Fuse, strip and amplifier terminals at 115 V stand wired on a cabinet panel; this guard keeps a 12 mm finger off them, lets an electrician see them, and goes on after the cables are in. From the amplifier's upper left corner the live parts reach 47 mm left, 58 mm right, 38 mm up and 114 mm down; the amplifier is 108 mm high and 65 mm deep, with signal plugs below it from 71 mm rightward. Two M4 posts, 70 mm tall, stand 46 mm up, at 42 mm left and 58 mm right; cables leave rightward 21, 37 and 59 mm up, 26, 26 and 56 mm off the panel, and leftward 61 mm down, 12 mm off it; the deck lies 85 mm up, a relay 82 mm right, and cable ties 76 mm left and 129 mm down; 40 a year.

Clear acrylic insulates and shows the terminals. A 3 mm sheet, laser cut and bent hot, needs no mould for 40 pieces.

The panel, deck and amplifier already close part of the space, so the guard adds only a front, a left side, a floor and a short right side above the amplifier. Every gap is kept under the 12 mm finger: 7 mm at the panel, 8 mm under the deck, 5 mm in front of the amplifier and 11 mm between its underside and the floor.

Four slots, 11 mm wide, run in from the rear edges to the depth of each cable. They are open at the back, so the guard slides on over finished wiring. At the lower right, front and floor end 70 mm from the amplifier's corner, past the live terminals and just short of the signal plugs.

The front rests on the two posts, with a 4.5 mm hole for each screw.

The model, in OpenSCAD:

```openscad
// Terminal guard. The rear panel's inner face is y = 0; the amplifier's upper left corner, from which the brief measures, lies at x = 110, z = 683. With panel, deck and amplifier it shuts in the mains terminals; it goes on over the cables.

$fn = 96;
eps = 0.01;

CLEAR_4 = 4.5;
AMP = [187, 108, 62];
AMP_AT = [203.5, 629];
GUARD_X = [56, 180];
GUARD_Z = [561, 760];
GUARD_OFF = 70;
GUARD_T = 3;
GUARD_BEND = 4;
GUARD_GAP = 7;
GUARD_POSTS = [[68, 729], [168, 729]];
GUARD_SLOT = 11;  // no opening lets a finger of 12 pass
GUARD_SLOTS = [[[622, 12]], [[704, 26], [720, 26], [742, 56]]];  // left and right: each cable's height, and its distance from the panel

x0 = GUARD_X[0];
x1 = GUARD_X[1];
z0 = GUARD_Z[0];
z1 = GUARD_Z[1];
y = -GUARD_OFF - GUARD_T;
bend = GUARD_BEND + GUARD_T;
over_amplifier = AMP_AT[1] + AMP[1] / 2 + GUARD_T;
depth = -GUARD_GAP - y;

// A rectangle from the origin, with that corner rounded.
module rounded(a, b, r) {
    hull() {
        translate([r, r]) circle(r);
        translate([r, 0]) square([a - r, b]);
        translate([0, r]) square([a, b - r]);
    }
}

// The section of a sheet, t thick, with legs a along x and b along y and a bend of inside radius r.
module section(a, b, t, r) {
    difference() {
        rounded(a, b, r + t);
        translate([t, t]) rounded(a, b, r);
    }
}

// A side's flange, from the height start to the top.
module side(start) {
    translate([0, y, start])
        linear_extrude(z1 - start)
            section(2 * bend, depth, GUARD_T, GUARD_BEND);
}

module slot(reach, d) {
    hull()
        for (s = [-1, 1])
            translate([s * reach, 0]) circle(d = d);
}

difference() {
    union() {
        difference() {
            translate([x0 + bend, y, z0])
                rotate([90, 0, 90])
                    linear_extrude(x1 - x0 - bend)
                        section(depth, z1 - z0, GUARD_T, GUARD_BEND);
            // bend relief
            translate([x1 - bend, y - eps, over_amplifier - GUARD_T])
                cube([bend + eps, -y + eps, z1 - over_amplifier + GUARD_T + eps]);
        }
        translate([x0, 0, 0]) side(z0 + bend);
        translate([x1, 0, 0]) mirror([1, 0, 0]) side(over_amplifier);
    }

    for (i = [0, 1])
        for (s = GUARD_SLOTS[i])
            translate([[x0, x1 - GUARD_T][i] - eps, 0, s[0]])
                rotate([90, 0, 90])
                    linear_extrude(GUARD_T + 2 * eps)
                        slot(s[1], GUARD_SLOT);

    for (p = GUARD_POSTS)
        translate([p[0], y - eps, p[1]])
            rotate([-90, 0, 0])
                cylinder(d = CLEAR_4, h = GUARD_T + 2 * eps);
}
```
